- Props a horizontal stay from a machine's base, so that the machine can't tilt against the chair it is docked to.
- Datum: an M6 threaded hole in the base plate, at its top face.
- The stay is a 25 mm square tube. Its underside is 400 mm above the datum, with a 6.6 mm hole 129 mm to the side. A screw is put in there from above, through the tube.
- Force: about 1,220 N vertically, push or pull, as the knee's torque changes direction. Both ends are held sideways.
- Stay and strut are moved to the machine's other side for the other knee, with a hex key.
- Living-room use, now and then a kick. One per machine, 150 a year.

Two horizontal faces, 400 mm apart in height and 129 mm to the side, call for a leaning bar with a flat foot at each end. Folding makes that from one laser-cut strip without a weld.

The force runs from hole to hole: 1,220 N upright is 1,280 N along the lean. At each fold the strip stands about 17 mm off that line, so it bends with 22 N m. A section of 20 × 6 mm then sees about 190 MPa with the direct load. Mild steel would have little left for a kick, so the strut is S355.

The lower foot reaches 16 mm past its hole and the upper one 22 mm, and the 10 mm inside radius starts clear of the lower screw's head. The lower foot has a 6.6 mm hole for a screw into the base. The upper one is tapped M6, because its screw comes down through the stay, and no loose nut has to be held when the side is changed. The holes are drilled and tapped after folding, then the strut is powder-coated.

The part in CadQuery (millimetres):

```python
"""Dock strut."""

import math
import cadquery as cq

CLEAR = {3: 3.4, 4: 4.5, 5: 5.5, 6: 6.6, 8: 9.0, 10: 11.0}

FOOT_HIGH, BASE = 6, 6
FLOOR = FOOT_HIGH + BASE  # top of the base plate
STRUT_AT = (190, 122)
LEDGE_Z = 412
DOCK_AT = (56, 125)
DOCK_STUD_X = 228
CHAIR_YAW = 2
WING_REACH = 49
WING_TONGUE = 108
STAY_AT = (85, 155)
STRUT_ALONG, STRUT, STRUT_WIDE, STRUT_FLANGE, STRUT_BEND = 140, 6, 20, 16, 10
CHAIR = cq.Plane.XY().rotated((0, 0, CHAIR_YAW))
STAY_RUN = CHAIR.toWorldCoords((STAY_AT[0] - WING_REACH, STAY_AT[1] + WING_TONGUE)) - cq.Vector(DOCK_STUD_X - DOCK_AT[0], 0, 0)
STRUT_RUN = cq.Vector(DOCK_STUD_X, DOCK_AT[1]) + STAY_RUN.normalized() * STRUT_ALONG - cq.Vector(*STRUT_AT)
STRUT_LONG, STRUT_HIGH = round(STRUT_RUN.Length, 1), LEDGE_Z - FLOOR - STRUT
STRUT_PATH = [(-STRUT_FLANGE, 0), (STRUT_FLANGE + STRUT, 0), (STRUT_LONG - STRUT_FLANGE, STRUT_HIGH), (STRUT_LONG + STRUT_FLANGE + STRUT, STRUT_HIGH)]

# Section of a folded sheet: one face follows the path, and the metal lies to the left of it.
start, low, high, end = STRUT_PATH
bend_angle = math.atan2(high[1] - low[1], high[0] - low[0])
shift = STRUT * math.tan(bend_angle / 2)
low_top = (low[0] - shift, low[1] + STRUT)
high_top = (high[0] - shift, high[1] + STRUT)
others = [(start[0], start[1] + STRUT), low_top, high_top, (end[0], end[1] + STRUT)]


def corners(*points):
    """Selector of the bend edges through the given points of the section."""
    first, second = [cq.selectors.NearestToPointSelector((x, 0, z)) for x, z in points]
    return first + second


strut = (
    cq.Workplane("XZ")
    .polyline(STRUT_PATH + others[::-1])
    .close()
    .extrude(STRUT_WIDE / 2, both=True)
)
strut = strut.edges("|Y").edges(corners(low_top, high)).fillet(STRUT_BEND)
strut = strut.edges("|Y").edges(corners(low, high_top)).fillet(STRUT_BEND + STRUT)

strut = (
    strut
    .copyWorkplane(cq.Workplane("XY", origin=(0, 0, STRUT)))
    .hole(CLEAR[6], STRUT)
    .copyWorkplane(cq.Workplane("XY", origin=(STRUT_LONG, 0, STRUT_HIGH + STRUT)))
    .hole(6, STRUT)
)

result = strut
```
